Close the top of a 443 mm wide rack router. The lid comes off for repair and must not sag or drum. 20,000 a year. Millimetres from the body's left side (x), front (y) and underside (z).

- The body's top face is at z 43.5; nothing may pass z 44.4.
- Its front ledge, 1 thick, ends at y 14. Behind it, four tabs 56 wide at x 46, 163, 280 and 397 reach to y 20.5, their tops at z 42.3.
- Side walls are stepped in 1.2 above z 34, but from y 15 to 40 they are flush and end at z 37.7; from there the flush part's edge slopes down to z 34 at y 43.4. The rear wall's outside is y 193.
- M3 threads at z 38.2: each side at y 94.5; rear at x 60, 248, 331.5 and 411.5.
- Fan grilles at x 276 and 371.5, 28 wide above z 34, stay open up to z 40.
- An outside heat sink, x 80 to 240 and 6 deep at its base, has a conductive gasket on top, up to z 43 when free.
- Bare contact pips, 0.24 high, stand on the tabs and, at z 38.2, on the side and rear walls. They press on the lid's inside.
- An M4 earth stud is welded under the lid at x 30, y 152, for a lead to the body.

The body's step leaves 1.2 mm, so I use 1 mm galvanised steel with 0.2 mm to spare, and the lid ends up flush. The body's pips take up that gap and press on the lid by 0.04 mm. It is blanked, pressed and powder coated, with the inside masked where the pips, the gasket and the earth stud's washer need bare metal.

Screws along the front would show and take up the ledge. Instead the front edge rests on the pips of the four tabs, and three tongues between them reach 6 mm under the ledge. Their last 3 mm dips by 0.6 mm to lead them in as the lid slides forward. Six countersunk screws, sunk 0.7 mm, lock the sides and rear.

Four ribs, 411 mm long and 13 mm wide, stiffen the wide flat top. At 0.5 mm high they bring it to 44.0 mm.

At the rear a lip 160 mm wide runs out over the sink's base, its underside at 42.5 mm, so it squeezes the gasket by 0.5 mm. Two notches 30 mm wide clear the fan grilles, and the skirts step up near the front, where the body's wall is flush.

CAD program (FreeCAD, mm):

```python
"""Cover."""

import math
import FreeCAD as App
import Part
from FreeCAD import Vector

W, REAR, H = 443, 193, 43.5  # REAR: outside of the rear wall
T, R = 1, 0.8  # sheet and inside bend radius
BEND = T + R
LAP = 0.2  # between the cover and the faces that it laps
STEP = T + LAP
D = REAR + STEP
LEDGE, SEAM = 14, 0.3  # the front wall's top flange; gap between flush sheets
SKIRT, SKIRT_STEP = 34, (40, 38)  # lower edge of the cover; where it steps up over the body's flush wall
JOG = 30  # angle of the joggles that step a sheet in
TONGUE_RUN = T / math.tan(math.radians(JOG))
JOG_END = (R + T / 2) * math.tan(math.radians(JOG / 2))
TAB_PITCH = 58.5
TAB_W = 56
TONGUES = [W / 2 + k * TAB_PITCH for k in (-2, 0, 2)]  # between the tabs, the cover reaches under the ledge
TONGUE_Y, TONGUE_GRIP, TONGUE_LEAD = LEDGE + SEAM + JOG_END + TONGUE_RUN, 3, (3, 0.6)  # root, flat under the ledge and lead-in
TONGUE = [(y, H - T / 2 - drop) for y, drop in ((TONGUE_Y + T, 0), (TONGUE_Y, 0), (TONGUE_Y - TONGUE_RUN, T), (LEDGE - TONGUE_GRIP, T),
                                                (LEDGE - TONGUE_GRIP - TONGUE_LEAD[0], T + TONGUE_LEAD[1]))]
RIB_L, RIB_W, RIB_H, RIB_Y = 411, 13, 0.5, (40.5, 74, 135, 168.5)
SUNK = 0.7
SCREW_Y, SCREW_Z = 94.5, 38.2
COVER_HEAD = 5.4
CHIP_Y = 112
CPU = (160, CHIP_Y)  # the processor
SINK_X = CPU[0]
SINK_W = 160
SINK_BASE = 6
INLETS = (331.5, 411.5)
FANS = (276, 371.5)
GRILLE_NOTCH = (30, 40)
REAR_SCREWS = (60, 248, *INLETS)

X, Y, Z = Vector(1, 0, 0), Vector(0, 1, 0), Vector(0, 0, 1)


def block(x0, x1, y0, y1, z0, z1):
    return Part.makeBox(x1 - x0, y1 - y0, z1 - z0, Vector(x0, y0, z0))


def bent(origin, across, path, sweep, t=T, r=R):
    """A strip of sheet whose middle follows path in the upright plane through origin along across."""
    middle = r + t / 2
    headings = [math.atan2(y1 - y0, x1 - x0) for (x0, y0), (x1, y1) in zip(path, path[1:])]
    stations = [(*path[0], headings[0])]
    for (x, y), a, b in zip(path[1:-1], headings, headings[1:]):
        turn = math.remainder(b - a, 2 * math.pi)
        m = a + turn / 2
        run = middle * math.tan(abs(turn) / 2)
        sag = math.copysign(middle * (1 / math.cos(turn / 2) - 1), turn)
        stations += [
            (x - run * math.cos(a), y - run * math.sin(a), a),
            (x - sag * math.sin(m), y + sag * math.cos(m), m),
            (x + run * math.cos(b), y + run * math.sin(b), b),
        ]
    stations.append((*path[-1], headings[-1]))
    left, right = [
        [origin + across * (x - s * math.sin(a)) + Z * (y + s * math.cos(a)) for x, y, a in stations]
        for s in (t / 2, -t / 2)
    ]

    back = right[::-1]
    outline = []
    for side, other in ((left, back), (back, left)):
        start = side[0]
        for i in range(1, len(side) - 1, 3):
            outline.append(Part.LineSegment(start, side[i]).toShape())
            outline.append(Part.Arc(side[i], side[i + 1], side[i + 2]).toShape())
            start = side[i + 2]
        outline.append(Part.LineSegment(start, side[-1]).toShape())
        outline.append(Part.LineSegment(side[-1], other[0]).toShape())
    return Part.Face(Part.Wire(outline)).extrude(sweep)


def cover_shell():
    """Top, skirts, tongues and lip of the cover, without its ribs and holes."""
    mid, front, (step_y, step_z) = T / 2, LEDGE + SEAM, SKIRT_STEP
    lip = SINK_X - SINK_W / 2, SINK_X + SINK_W / 2
    cover = bent(
        Vector(0, front, 0),
        X,
        [(mid, SKIRT), (mid, H - mid), (W - mid, H - mid), (W - mid, SKIRT)],
        Y * (D - BEND - front),
    )
    step = [(0, SKIRT), (step_y + step_z - SKIRT, SKIRT), (step_y, step_z), (0, step_z), (0, SKIRT)]
    cover = cover.cut(Part.Face(Part.makePolygon([Vector(0, y, z) for y, z in step])).extrude(X * W))
    for x in (0, W - T):
        cover = cover.fuse(block(x, x + T, D - BEND, D, SKIRT, H - BEND))
    for x0, x1 in ((BEND, lip[0] - T), (lip[1] + T, W - BEND)):  # rear flanges
        cover = cover.fuse(
            bent(
                Vector(x0, 0, 0),
                Y,
                [(D - 2 * BEND, H - mid), (D - mid, H - mid), (D - mid, SKIRT)],
                X * (x1 - x0),
            )
        )
    cover = cover.fuse(block(*lip, D - BEND, REAR + SINK_BASE, H - T, H))  # the lip over the heat sink's base
    for x in (lip[0] - T / 2, lip[1] + T / 2):
        cover = cover.cut(block(x - T / 2, x + T / 2, D - BEND - R, D, H - T, H))
    for x in FANS:
        cover = cover.cut(block(x - GRILLE_NOTCH[0] / 2, x + GRILLE_NOTCH[0] / 2, REAR, D, SKIRT, GRILLE_NOTCH[1]))
    for x in TONGUES:
        cover = cover.cut(block(x - TAB_W / 2 - T, x + TAB_W / 2 + T, front, TONGUE_Y + T, H - T, H))
        cover = cover.fuse(bent(Vector(x - TAB_W / 2, 0, 0), Y, TONGUE, X * TAB_W))
    return cover.removeSplitter()


def ribs(z):
    top = RIB_W / 2
    foot = top + RIB_H
    x0, x1 = (W - RIB_L + RIB_W) / 2, (W + RIB_L - RIB_W) / 2  # centres of the round ends
    shapes = []
    for y in RIB_Y:
        section = [(-foot, 0), (foot, 0), (top, RIB_H), (-top, RIB_H), (-foot, 0)]
        rib = Part.Face(Part.makePolygon([Vector(x0, y + v, z + w) for v, w in section])).extrude(X * (x1 - x0))
        ends = []
        for x, angle in ((x0, 90), (x1, -90)):
            end = Part.makeCone(foot, top, RIB_H, Vector(x, y, z), Z, 180)
            end.rotate(Vector(x, y, z), Z, angle)
            ends.append(end)
        shapes.append(rib.fuse(ends).removeSplitter())
    return shapes


def countersunk(point, direction):
    """Screw hole through the sheet, from the outside in."""
    hole = Part.makeCylinder(COVER_HEAD / 2 - SUNK, T, point, direction)
    return hole.fuse(Part.makeCone(COVER_HEAD / 2, COVER_HEAD / 2 - SUNK, SUNK, point, direction))


cover = cover_shell().fuse(ribs(H)).cut(ribs(H - T))

for points, direction in (
    ([Vector(0, SCREW_Y, SCREW_Z)], X),
    ([Vector(W, SCREW_Y, SCREW_Z)], -X),
    ([Vector(x, D, SCREW_Z) for x in REAR_SCREWS], -Y),
):
    cover = cover.cut([countersunk(point, direction) for point in points])

result = cover.removeSplitter()
Part.show(result)
```
